- Closes a walking robot's helmet from below and carries it on the head bracket. The helmet weighs under 0.5 kg and may be bumped.
- Datum: neck pitch axis; x forward, y left, z up.
- Head bracket: underside at z = 75, M3 threads at x = −41 and −11, y = −6 and 24. Its upright passes down at y = 35 to 41, from x = −50 to 19.
- Helmet: its lower edge is level at z = 71.5 behind x = −20, falls to 45.5 at x = 52 and rises again to the front. At the rear it is about 125 mm wide. M3 inserts at x = −81, y = ±22 and x = −26, y = ±54.
- The camera's cable enters at x = −30, y = −33, in a grommet for a 12 mm hole in a 2 mm panel.
- 20 a year.

The floor has to follow the helmet's edge, level at the back and dipping at the chin. Printed in PA12, it takes that curve directly: a skin trimmed to the helmet's outline. It measures 2.5 mm upright, so it is 2.5 mm thick where it is level, 2.25 on the slope to the chin, 2.4 where it first rises again and 1.9 on the steep front edge beyond x = 66.

The bracket is higher than the level part, so four 11 mm bosses rise to z = 75 and meet it. Their M3 screws come from below into 7 mm counterbores, with 2 mm under the heads. The front two bosses stand where the skin already falls, and under their front edges its top is at z = 69.7. So all four start at z = 69: from z = 70 they would leave a slit of up to 0.3 mm there. Four more screws go up through the skin into the helmet's inserts, so the helmet comes off while floor and camera stay in place.

A slot of 74 × 8 mm passes the bracket's upright with 1 mm on each face. Round the cable's hole the skin is thinned to the 2 mm that the grommet needs.

The part in CadQuery (millimetres):

```python
"""Helmet floor."""

import math
import cadquery as cq

CLEAR = {2: 2.4, 2.5: 2.9, 3: 3.4, 4: 4.5, 5: 5.5, 6: 6.6, 8: 9}
WALL = 2  # printed covers
RING = 6  # thickness of the plate that the drive is mounted to
WRIST_FACE = 28 + RING + 1
HEAD_BRACKET_T = 6
GROMMET = (12, 8, 16, 2)
HELMET_ROWS = [(36, -66, 68, -46, 46, 2.4), (55, -82, 72, -56, 56, 2.4), (76, -96, 72, -65, 65, 2.4), (111, -118, 64, -75, 75, 2.4), (154, -128, 57, -78, 78, 2.4), (190, -121, 52, -74, 74, 2.3),
               (211, -108, 51, -66, 66, 2.2), (232, -87, 35, -51, 51, 2.1), (246, -64, 13, -32, 32, 2), (252, -45, -6, -16, 16, 2), (254, -30, -21, -4, 4, 2)]
FLOOR_Z, FLOOR_T, HEAD_CABLE = 69, 2.5, (-30, -33)
HELMET_UNDER = [(-140, FLOOR_Z), (-20, FLOOR_Z), (4, 66), (52, 43), (66, 46), (80, 58)]
DOME_SCREWS = [(x, way * y) for x, y in ((-81, 22), (-26, 54)) for way in (1, -1)]
HELMET_SCREWS = [(x, y) for x in (-41, -11) for y in (-6, 24)]
FAR = 700


def polar(radius, degrees):
    return radius * math.cos(math.radians(degrees)), radius * math.sin(math.radians(degrees))


def post(places, diameter, z0, z1):
    """A cylinder from z0 to z1 at each place."""
    return cq.Workplane("XY", origin=(0, 0, z0)).pushPoints(places).circle(diameter / 2).extrude(z1 - z0)


def even(rows, count=22):
    """Rows at even steps, on curves that pass through the given ones without overshooting."""
    steps = [math.hypot(b[0] - a[0], max(abs(v - u) for u, v in zip(a[1:5], b[1:5]))) for a, b in zip(rows, rows[1:])]
    rates = [[(v - u) / h for u, v in zip(a, b)] for a, b, h in zip(rows, rows[1:], steps)]
    slopes = [rates[0], *([2 * p * q / (p + q) if p * q > 0 else 0 for p, q in zip(a, b)] for a, b in zip(rates, rates[1:])), rates[-1]]
    out = []
    for i in range(count):
        s, k = i * sum(steps) / (count - 1), 0
        while k < len(steps) - 1 and s > steps[k]:
            s, k = s - steps[k], k + 1
        t, h = s / steps[k], steps[k]
        out.append([(1 + 2 * t) * (1 - t) ** 2 * a + t * (1 - t) ** 2 * h * p + t * t * (3 - 2 * t) * b + t * t * (t - 1) * h * q
                    for a, b, p, q in zip(rows[k], rows[k + 1], slopes[k], slopes[k + 1])])
    return out


def lofted(rows, count=14):
    """A smooth body through rows."""
    rays = [polar(1, 20 + k * 11.25) for k in range(32)]
    wires = []
    for z, x0, x1, y0, y1, n in even(rows, count):
        points = []
        for u, v in rays:
            f = (abs(u) ** n + abs(v) ** n) ** (1 / n)
            points.append(cq.Vector((x0 + x1 + u * (x1 - x0) / f) / 2, (y0 + y1 + v * (y1 - y0) / f) / 2, z))
        edge = cq.Edge.makeSpline(points, periodic=True, parameters=list(range(33)))
        wires.append(cq.Wire.assembleEdges([edge]))
    return cq.Workplane(obj=cq.Solid.makeLoft(wires))


COVER_GRIP = 2  # under the head of a cover screw
DECK_Z = 81
SEAT_Z = DECK_Z - HEAD_BRACKET_T

sheet = (
    cq.Workplane("XZ")
    .polyline(HELMET_UNDER + [(x, z + FLOOR_T) for x, z in reversed(HELMET_UNDER)])
    .close()
    .extrude(FAR, both=True)
)
slot = cq.Workplane("XY").box(74, RING + 2, DECK_Z, centered=False).translate((-53, WRIST_FACE - 1, 0))

floor = (
    lofted(HELMET_ROWS, count=26)
    .intersect(sheet)
    .union(post(HELMET_SCREWS, 11, FLOOR_Z, SEAT_Z))  # so deep that the front two meet the falling skin all round
    .cut(post(HELMET_SCREWS, CLEAR[3], SEAT_Z - COVER_GRIP, SEAT_Z))
    .cut(post(HELMET_SCREWS, 7, SEAT_Z - 30, SEAT_Z - COVER_GRIP))
    .cut(post(DOME_SCREWS, CLEAR[3], FLOOR_Z, FLOOR_Z + FLOOR_T))
    .cut(slot)
    # the camera's cable
    .cut(post([HEAD_CABLE], GROMMET[2] + 1, FLOOR_Z + WALL, FLOOR_Z + WALL + 40))
    .cut(post([HEAD_CABLE], GROMMET[0] + 0.1, FLOOR_Z - WALL, FLOOR_Z + WALL))
)

result = floor
```
